Two of these take up the sideways play of a drive carrier in its bay, so 200,000 are needed a year.

Distances in mm, outwards from the carrier's steel side wall, on which the spring lies:

- Bay wall: 3.1 in normal use, 2.4 when the carrier is pushed over.
- Each spring presses with 2 to 5 N over that range, and recovers fully after each insertion.
- A runner 2.4 thick covers the wall. It has a window 27 long and 4 wide for the spring.
- Behind the runner, a pocket 33 long, 4 wide and 1 deep, centred on the window, holds the spring's ends. No other fixing is available.
- The carrier slides lengthwise past the bay wall, in both directions.

A bow on two flat feet needs no fixing: the runner traps the feet and the middle stands out through the window. The bow is symmetrical and rounded at 25 mm radius, so it rides over the bay's edge in both directions.

It is blanked from hard 301 stainless strip, 0.25 × 3.4 mm, bent on a multi-slide and then stress-relieved, as flattening loads the bow against its bend and it would otherwise take a set. Free, it stands 4.8 mm off the steel. Over its 29 mm span the rate is 48 × 193,000 × 0.0044 / 29³ = 1.7 N/mm. That gives 2.9 N at the normal gap and 4.1 N when pressed flush with the runner.

The stress when flush is 4.1 × 29 / 4 / 0.0354 = about 840 MPa, which hard 301 takes elastically. As the bow flattens, each foot slides out about 0.7 mm; the pocket leaves 1 mm.

The part in FreeCAD (millimetres):

```python
"""Side spring. A bow on two flat feet.

X runs along the carrier, Y outwards. Y = 0 is the middle of the feet's
thickness, so the steel side wall lies at Y = -0.125.
"""

import FreeCAD as App
import Part
from FreeCAD import Vector
from math import cos, radians, sin, tan

BOW_W = 3.4
BOW_T = 0.25
BOW_SLOPE = 33
BOW_RADII = (1, 25, 1)
BOW_SPAN = 29
BOW_FOOT = 1

slope = radians(BOW_SLOPE)
foot_r, crown_r = BOW_RADII[:2]  # inside radii of the bends

# centres of the left foot bend and of the crown
foot_x = -BOW_SPAN / 2 - (foot_r + BOW_T / 2) * tan(slope / 2)
foot_y = foot_r + BOW_T / 2
crown_y = BOW_SPAN / 2 * tan(slope) - (crown_r + BOW_T / 2) / cos(slope)
end_x = -BOW_SPAN / 2 - BOW_FOOT


def foot(radius, angle):
    """A point on the foot bend, by the angle from its lowest point."""
    return Vector(foot_x + radius * sin(angle), foot_y - radius * cos(angle), -BOW_W / 2)


def crown(radius, angle):
    """A point on the crown, by the angle to the left of its top."""
    return Vector(-radius * sin(angle), crown_y + radius * cos(angle), -BOW_W / 2)


def line(start, end):
    return Part.LineSegment(start, end).toShape()


def arc(bend, radius, start, end):
    """An arc on a bend, from one angle to another."""
    return Part.Arc(
        bend(radius, start), bend(radius, slope / 2), bend(radius, end)
    ).toShape()


# the left half of the bent strip, mirrored to the right
end_bottom = Vector(end_x, -BOW_T / 2, -BOW_W / 2)
end_top = Vector(end_x, BOW_T / 2, -BOW_W / 2)
outline = Part.Wire([
    line(end_bottom, foot(foot_r + BOW_T, 0)),
    arc(foot, foot_r + BOW_T, 0, slope),
    line(foot(foot_r + BOW_T, slope), crown(crown_r, slope)),
    arc(crown, crown_r, slope, 0),
    line(crown(crown_r, 0), crown(crown_r + BOW_T, 0)),
    arc(crown, crown_r + BOW_T, 0, slope),
    line(crown(crown_r + BOW_T, slope), foot(foot_r, slope)),
    arc(foot, foot_r, slope, 0),
    line(foot(foot_r, 0), end_top),
    line(end_top, end_bottom),
])
half = Part.Face(outline).extrude(Vector(0, 0, BOW_W))
result = half.fuse(half.mirror(Vector(0, 0, 0), Vector(1, 0, 0))).removeSplitter()
Part.show(result)
```
